This is the top of a welded steel pedestal that carries a six-axis arm, with a reach of 0.8 m, in a coffee kiosk. The arm must come off for repair and go back to the same place, so that its taught positions still hold.

Interfaces, from the arm's vertical axis:
- Below: a steel tube, 127 mm outside with a 4 mm wall, to which this part is joined for good.
- Above: the arm's flat foot, 160 mm across and 10 mm thick, with a spigot of 116 mm that reaches 7 mm below it.
- Four M8 x 20 screws come down through the foot on a 142 mm circle, at 45° to the front.
- A 6 x 12 mm dowel pin must stand 5 mm proud, 71 mm to the right of the axis; the foot has a 6.2 mm hole for it.

The drives can tip or twist the foot with 157 N m. Coffee and cleaning water get on it. We need 200 a year.

A flat ring does all of this, so it is cut by laser from 10 mm S235 and welded on the tube. The thickness follows from the screws: 20 mm less the foot's 10 leaves 10 mm of thread, and the plate uses it all. The 7 mm spigot also ends inside it.

The middle hole is cut to 114 mm, and bored to 116.04 mm after welding, 0.02 mm a side over the spigot. With a plain laser-cut hole of 116.4 mm, 0.2 mm a side over it, the arm drops in more easily, but the pin sets its angle only to (0.2 + 0.1) / 71 = 0.24°. At 0.8 m that is 3.4 mm either way, and up to 6.8 mm from one fitting to the next, so the taught positions don't hold. In the bored hole, the foot is always turned clockwise against the pin before the screws are tightened, and the arm comes back within 2 x 0.02 / 71 x 800 = 0.5 mm. The arm's designer is asked to keep the spigot free of paint, since a coat is thicker than this play. The pin's hole is reamed to 5.98 mm for a press fit. It and the M8 threads are made after welding, since the heat would pull them out of place. Bare S235 would rust under coffee and cleaning water, so the pedestal is painted, with these holes, the middle one and the face under the arm's foot masked: paint under the foot would creep and let the screws slacken, so the arm's designer is asked to leave the foot's underside bare too. The bare face and the middle hole get a film of grease when the arm is fitted.

Tipping loads a screw most when the arm leans straight away from it: 157 / 0.142 = 1.1 kN, only 7.5 mm outside the tube's wall, so the ring needs no ribs. Its outside is 164 mm.

The model, in CadQuery:

```python
"""Pedestal head."""

import cadquery as cq

FIT = 0.02  # play a side of the arm's spigot; the dowel's hole is also this much smaller than the pin
PEDESTAL_T = 10
FOOT_D = 160
FOOT_PCD = 142
FOOT_PILOT = 116
DOWEL_D = 6
DOWEL_SEAT = DOWEL_D - FIT


result = (
    cq.Workplane("XY")
    .circle(FOOT_D / 2 + 2)
    .circle(FOOT_PILOT / 2 + FIT)  # cut to 114, and bored to this size after welding
    .polarArray(FOOT_PCD / 2, 45, 360, 4)
    .circle(8 / 2)
    .moveTo(FOOT_PCD / 2, 0)
    .circle(DOWEL_SEAT / 2)
    .extrude(PEDESTAL_T)
)
```
